Each side of a small walking robot needs a slender post that holds up the front of its shell and ties a low rail to the frame. Heights are from the floor and distances from the robot's centreline. At 10.9 mm out, the post's top pushes into a silicone sleeve of 0.9 mm bore between 24.8 and 26.6 mm, and stops in the shell at 27 mm. On the same line it passes a soldering sleeve of 1.05 mm bore from 18.3 to 21.8 mm, entering from below. Its foot meets a 0.8 mm rail, 12.6 mm out and 5 mm up, in a connector with a 1.05 mm bore that can be set at any angle. A wire arm that carries half of a 2 g battery is soldered along its inboard side between 11.4 and 14.9 mm. The shell pulls off with 2.3 N per post; twenty posts are needed a year.

One bent wire does the whole job. The two bores ask for 1 mm wire, which also squeezes into the 0.9 mm silicone sleeve and grips there. Phosphor bronze is springy enough to survive knocks and takes solder readily; a 3 µm copper coat helps the joints.

From 27 mm down to about 10 mm the wire is straight, so it slides up through the soldering sleeve and gives the battery's arm a straight land. At 9.8 mm it kinks outward by 19.5 degrees, because the rail lies 1.7 mm farther out. The bend has a 2 mm radius. The foot ends 0.4 mm short of the rail's axis, on the rail's surface, so the connector's solder joins both.

Tumbling rounds the top end, which would otherwise cut the silicone each time the shell goes on.

The part in FreeCAD (millimetres):

```python
"""Upright. Heights are from the floor; x runs outward from the post's own axis, which stands 10.9 from the robot's centreline."""

import FreeCAD as App
import Part
from FreeCAD import Vector
from math import sin, tan

WIRE = 1.0  # this post
THIN_WIRE = 0.8  # the rail
BEND_R = 2  # the bender leaves round corners
POST_TOP_Z = 27
UPRIGHT_X = 10.9
UPRIGHT_KNEE_Z = 9.8
RAIL_X = 12.6
RAIL_Z = 5


def bends(corners, radius):
    """For each inner corner of a wire: where its bend starts, its middle, and where it ends."""
    arcs = []
    for before, corner, after in zip(corners, corners[1:], corners[2:]):
        back, ahead = (before - corner).normalize(), (after - corner).normalize()
        half = back.getAngle(ahead) / 2
        middle = corner + (back + ahead).normalize() * (radius / sin(half) - radius)
        arcs.append((corner + back * (radius / tan(half)), middle, corner + ahead * (radius / tan(half))))
    return arcs


STRUT = Vector(UPRIGHT_X - RAIL_X, 0, UPRIGHT_KNEE_Z - RAIL_Z).normalize()
UPRIGHT_PATH = [
    Vector(0, 0, POST_TOP_Z),
    Vector(0, 0, UPRIGHT_KNEE_Z),
    Vector(RAIL_X - UPRIGHT_X, 0, RAIL_Z) + STRUT * (THIN_WIRE / 2),
]
corners = UPRIGHT_PATH
d = WIRE
radius = BEND_R

edges = []
here = corners[0]
for start, middle, end in bends(corners, radius):
    edges.append(Part.LineSegment(here, start).toShape())
    edges.append(Part.Arc(start, middle, end).toShape())
    here = end
edges.append(Part.LineSegment(here, corners[-1]).toShape())
path = Part.Wire(edges)

profile = Part.Wire([Part.makeCircle(d / 2, corners[0], corners[1] - corners[0])])
wire = path.makePipeShell([profile], True, False)

result = wire
Part.show(result)
```
